- Mechanical pressure limiter of a variable pump: at 270 bar it feeds outlet oil to the piston that cuts the stroke.
- Bore: 8 mm H5, crossed by 3 mm ports. From the case port (0), the control piston's is at 9 mm, the link to a second valve at 18, the outlet at 27.
- At rest it joins control piston and link. While it meters, that path must stay slightly open, so the second valve can still lower the pressure.
- Sensing pin: 3 x 9.8 mm roller in this part's end, resting on a plug at -7 mm. Outlet oil behind it pushes the spool with 7.07 mm² x 27 MPa = 191 N.
- Opposite end: the bore opens to 13 mm at 51 mm. A spring of 6.1 mm bore pushes back there, and a cap allows 2 mm of travel.
- Leakage past the spool shifts the pump's setting. Oil 20 to 90 °C.
- Yearly quantity 1,500.

Lengths along this spool decide when each port opens, and the fit of its lands decides the leakage. It is turned, and the lands are ground together to 7.992 mm h5, which leaves 8 to 20 µm of play. 31CrMoV9 takes a hard nitrided skin that keeps the edges sharp.

- **Metering land, 2.7 mm on a 3 mm port:** outlet oil starts to enter after 1 mm of travel, when the way to the link is still 0.3 mm open. A 3 mm land would just have closed it.
- **Hollow:** outlet oil enters through a 1.8 mm hole, reaches the pin and leaves through a second hole beside the metering land. The pin's bore is 3.015 mm, a close sliding fit.
- **Grooves in the two longest lands and the metering land:** they spread the pressure all round, so it cannot press the spool against one side.
- **Nose, 7.7 mm:** oil has to pass its 0.15 mm gap, which damps the movement.
- **Collar, 12 mm:** stops the spool at both ends of its travel. A 5.8 mm spigot centres the spring.

The part in build123d (millimetres):

```python
"""Limiter spool at rest. Z runs toward the spring; the case port, 0 in the brief, is at Z = 97."""

import math
from build123d import *

Y = Vector(0, 1, 0)
Z = Vector(0, 0, 1)
POINT = 140  # drill point
LIMITER_END = 165
DUCTS = TANK_Z, SERVO_Z, LINK_Z, FEED_Z = 97, 106, 115, 124  # ports across the bore: case, control piston, link, outlet
SPOOL_D = 8
GROOVE_D = 6
SPOOL_PLAY = 0.008
COLLAR_D = 12
COLLAR_T = 2
SPIGOT_D = 5.8
UNDERLAP = 0.3  # the link stays open while the limiter meters, so that the second valve can take over
LIMITER_PIN = (3, 9.8)
PIN_PLAY = 0.015
CAP_TAP = (13, 17, 14, 8.5)


def turned(outline, mode=Mode.ADD, at=Location()):
    with BuildSketch(Plane.XZ) as section:
        with BuildLine():
            for a, b in zip(outline, outline[1:] + outline[:1]):
                RadiusArc(a[:2], b[:2], -b[2]) if len(b) == 3 else Line(a[:2], b)
        make_face()
    add(at * revolve(section.sketch, Axis.Z, mode=Mode.PRIVATE), mode=mode)


def drilled(at, along, d, depth, thread=0, thread_depth=0, flat=False):
    tip = 0 if flat else d / 2 / math.tan(math.radians(POINT / 2))
    mouth = [(thread / 2, 0), (thread / 2, thread_depth), (d / 2, thread_depth)] if thread else [(d / 2, 0)]
    turned([(0, 0), *mouth, (d / 2, depth), (0, depth + tip)], Mode.SUBTRACT, Plane(at, z_dir=along).location)


LIMITER_FLOOR = LIMITER_END - CAP_TAP[1]


def spool_outline(floor, way, lands):
    """From the spring's spigot over the collar, which rests on the floor, and the lands (from, to)."""
    back, r = floor - way * COLLAR_T, (SPOOL_D - SPOOL_PLAY) / 2
    outline = [(SPIGOT_D / 2, back - way * 2), (SPIGOT_D / 2, back), (COLLAR_D / 2, back), (COLLAR_D / 2, floor), (GROOVE_D / 2, floor)]
    for start, stop in lands:
        outline += [(GROOVE_D / 2, start), (r, start), (r, stop), (GROOVE_D / 2, stop)]
    return outline


def grooved(start, stop):
    """A land in two halves: the groove leads oil all round, so that it can't push the spool against its bore."""
    middle, half = (start + stop) / 2, math.copysign(0.5, stop - start)
    return [(start, middle - half), (middle + half, stop)]


LIMITER_LANDS = [*grooved(FEED_Z + 7.5, FEED_Z + 0.5), *grooved(FEED_Z - 2.5, LINK_Z + 0.5), *grooved(SERVO_Z + 0.5 - UNDERLAP, SERVO_Z - 2.5), (SERVO_Z - 4.5, TANK_Z + 0.5)]
LIMITER_TIP = 91.5
DASHPOT_D = 7.7
LIMITER_SPOOL = [*spool_outline(LIMITER_FLOOR, -1, LIMITER_LANDS), (GROOVE_D / 2, TANK_Z - 1), (DASHPOT_D / 2, TANK_Z - 1), (DASHPOT_D / 2, LIMITER_TIP)]
LIMITER_HOLLOW = (2.9, 33, LIMITER_PIN[0] + PIN_PLAY, 16)
LIMITER_HOLES = [(1.8, FEED_Z - 1), (1.8, SERVO_Z - 3.5)]  # the hollow carries outlet oil to the pin and the metering edge
outline = LIMITER_SPOOL
hollow = LIMITER_HOLLOW
holes = LIMITER_HOLES

with BuildPart() as spool:
    turned([(0, outline[0][1]), *outline, (0, outline[-1][1])])
    drilled((0, 0, min(z for _, z in outline)), Z, *hollow)
    for d, z in holes:
        drilled((0, 0, z), Y, d, SPOOL_D)

result = spool.part
```
